- Cushions the elbow of a robot arm if it runs past its limit; one on each side of a stop lug.
- Datum: the elbow axis, with x along the forearm and y square to it, away from the lug's middle.
- The lug's flank runs from x 36, y 5 to x 55, y 12 mm. At x 36 the housing forms a wall, with a milled inner corner. The buffer is glued into this seat.
- A steel pin of 12 mm diameter moves on a 57 mm radius. It must first touch the buffer at 138° from the straight arm, where its centre is at x 42.4, y 38.1. It overlaps the buffer's seat by 10 mm along the axis.
- Along the axis there is about 12.5 mm of room before the turning forearm.
- Impact: 16 J, with the force kept to about 5 kN.
- 10 to 35 °C, some oil mist; 600 a year.

Polyurethane of 95 Shore A takes the blow and springs back. The part is a flat outline, so it is routed from 11 mm plate with no mould. The same piece, turned over, fits the other side of the lug. Its thickness leaves about 1.5 mm to the forearm.

The contact face follows from the pin: 38.1 − 6 = 32.1 mm from the lug's middle. From there the buffer fills the space back to the flank. It is 19 mm wide, 27 mm long at the wall and 20 mm at the tip.

The slanted side does a job. As the pin presses, the flank pushes the buffer toward the wall and so keeps it in its seat. The rest of the time only the glue holds it. The corner there is rounded 3.5 mm to match the milled one.

I estimate that 16 J compresses it by about 7.3 mm. The mean force is then 2.2 kN and the peak about 4.5, which an impact test must confirm.

CAD program (build123d, mm):

```python
"""A3 buffer. The upper arm's pin presses it on the elbow's lug, whose raked flank keeps it in its seat."""

import math
from build123d import *

A3_RANGE = 135
OVERTRAVEL = 3  # from the controller's limits to the hard stops
STOP_PIN_D = 12
A3_STOP_R = 57
A3_LUG_ROOT = (36, 5)
A3_LUG_TIP = (55, 12)
A3_BUFFER_T, A3_BUFFER_CORNER = 11, 3.5
A3_BUFFER_FACE = A3_STOP_R * math.sin(math.radians(A3_RANGE + OVERTRAVEL)) - STOP_PIN_D / 2


def a3_buffer_outline():
    with BuildSketch(mode=Mode.PRIVATE) as sketch:
        Polygon(A3_LUG_ROOT, A3_LUG_TIP, (A3_LUG_TIP[0], A3_BUFFER_FACE), (A3_LUG_ROOT[0], A3_BUFFER_FACE), align=None)
        fillet(sketch.vertices().sort_by(Axis.Y)[0], A3_BUFFER_CORNER)
    return sketch.sketch


with BuildPart() as part:
    extrude(a3_buffer_outline(), A3_BUFFER_T)

result = part.part
```
